The left-hand controls of a one-seat aircraft need a panel beside the pilot's thigh, on two upright 25 mm square tubes with plugs in their tops. From the top centre of the forward plug, the other is 105 mm aft. A lever unit hangs under the panel 52 mm aft and 23 mm inboard (opening 14 x 40 mm, M4 screws 56 mm apart, both lengthwise), and an emergency stop button for a 22 mm hole, with a guard collar 64 mm across, stands 195 mm aft and 23 mm inboard. The seat cushion begins 59 mm inboard, the aircraft's skin leaves 25 mm outside the tubes, and a rubber spacer on each tube starts 73 mm down. The button may be struck with 100 N; five panels are made a year.

The stop button sits 77 mm behind the rear tube with nothing under it. A 100 N blow bends the panel there with 7.8 N m. As a flat strip of 2 mm sheet, 71.5 mm wide, it would see about 160 MPa, close to what 5052-H32 yields at. Folding the outer edge down 48 mm brings this below 10 MPa. The button stands 36.5 mm inboard of the fold, so the blow also twists the panel with 3.7 N m, which adds about 23 MPa of shear; together they come to a quarter of yield. The same flange gives a face to rivet to both tubes, two rivets each. It ends well above the rubber spacers.

The top rests on the tubes, which take most of a push on the lever. It is wide enough for the whole collar, and stops 2 mm short of the cushion. The lever's slot and screw holes and the 22.3 mm button hole are laser-cut with the outline, and one bend of 2 mm inside radius finishes the panel. 5052 takes that bend without cracking.

Square corners in 2 mm sheet could cut the pilot's thigh or hand. The panel's four free corners are therefore rounded to 10 mm in the laser-cut outline, and all edges are deburred.

The model, in CadQuery:

```python
"""Lever console. The constants are in the aircraft's axes: x to the left, y aft, z up.
The panel itself is drawn with x forward, y outboard and z up; the top centre of the forward plug is at (110, 265, 678)."""

import cadquery as cq

RAIL_X = 265
SEAT_TUBE = 25
RIVET_HOLE = 4.1
BEND_R = 2
CONSOLE_Z, CONSOLE_T, CONSOLE_Y, CONSOLE_L, CONSOLE_IN, CONSOLE_DROP = 680, 2, -70, 250, 208, 48  # one on each side of the seat, 600 from the pilot's shoulder
CONSOLE_POSTS = (-180, -75)
CONSOLE_RIVETS = (660, 642)
CONSOLE_ROUND = 10  # radius of the four free corners, beside the pilot's thigh and hand; all edges are deburred
CONTROL_X, HAND_Y, SWITCH_Y = 242, -128, 15
LEVER_SLOT, LEVER_SCREWS, SWITCH_HOLE = (14, 40), 56, 22.3
CONSOLE_OUT = RAIL_X + SEAT_TUBE / 2
BOTH = (1, -1)


def console_x(y):
    """A console's x runs forward from its middle, its y runs outboard."""
    return CONSOLE_Y - y


CONTROL_SCREWS = [(console_x(HAND_Y + end * LEVER_SCREWS / 2), CONTROL_X) for end in BOTH]
rivets = [(console_x(y), z) for y in CONSOLE_POSTS for z in CONSOLE_RIVETS]

# the bent sheet
console = (
    cq.Workplane("YZ")
    .moveTo(CONSOLE_IN, CONSOLE_Z)
    .hLineTo(CONSOLE_OUT - BEND_R)
    .tangentArcPoint((BEND_R + CONSOLE_T, -BEND_R - CONSOLE_T))
    .vLineTo(CONSOLE_Z - CONSOLE_DROP)
    .hLine(-CONSOLE_T)
    .vLineTo(CONSOLE_Z - CONSOLE_T - BEND_R)
    .tangentArcPoint((-BEND_R, BEND_R))
    .hLineTo(CONSOLE_IN)
    .close()
    .extrude(CONSOLE_L / 2, both=True)
)

# the top's inboard corners, then the flange's lower ones
console = console.edges("|Z and <Y").fillet(CONSOLE_ROUND)
console = console.edges("|Y and <Z").fillet(CONSOLE_ROUND)

# for the height lever and the stop button
lever_slot = (
    cq.Workplane("XY", origin=(console_x(HAND_Y), CONTROL_X, CONSOLE_Z))
    .box(LEVER_SLOT[1], LEVER_SLOT[0], 3 * CONSOLE_T)
    .edges("|Z")
    .fillet(2)
)
openings = (
    cq.Workplane("XY", origin=(0, 0, CONSOLE_Z - 2 * CONSOLE_T))
    .pushPoints(CONTROL_SCREWS)
    .circle(2.25)
    .extrude(3 * CONSOLE_T)
    .pushPoints([(console_x(SWITCH_Y), CONTROL_X)])
    .circle(SWITCH_HOLE / 2)
    .extrude(3 * CONSOLE_T)
)

rivet_holes = (
    cq.Workplane("XZ", origin=(0, CONSOLE_OUT - 1, 0))
    .pushPoints(rivets)
    .circle(RIVET_HOLE / 2)
    .extrude(-4)
)

result = console.cut(lever_slot).cut(openings).cut(rivet_holes)
```
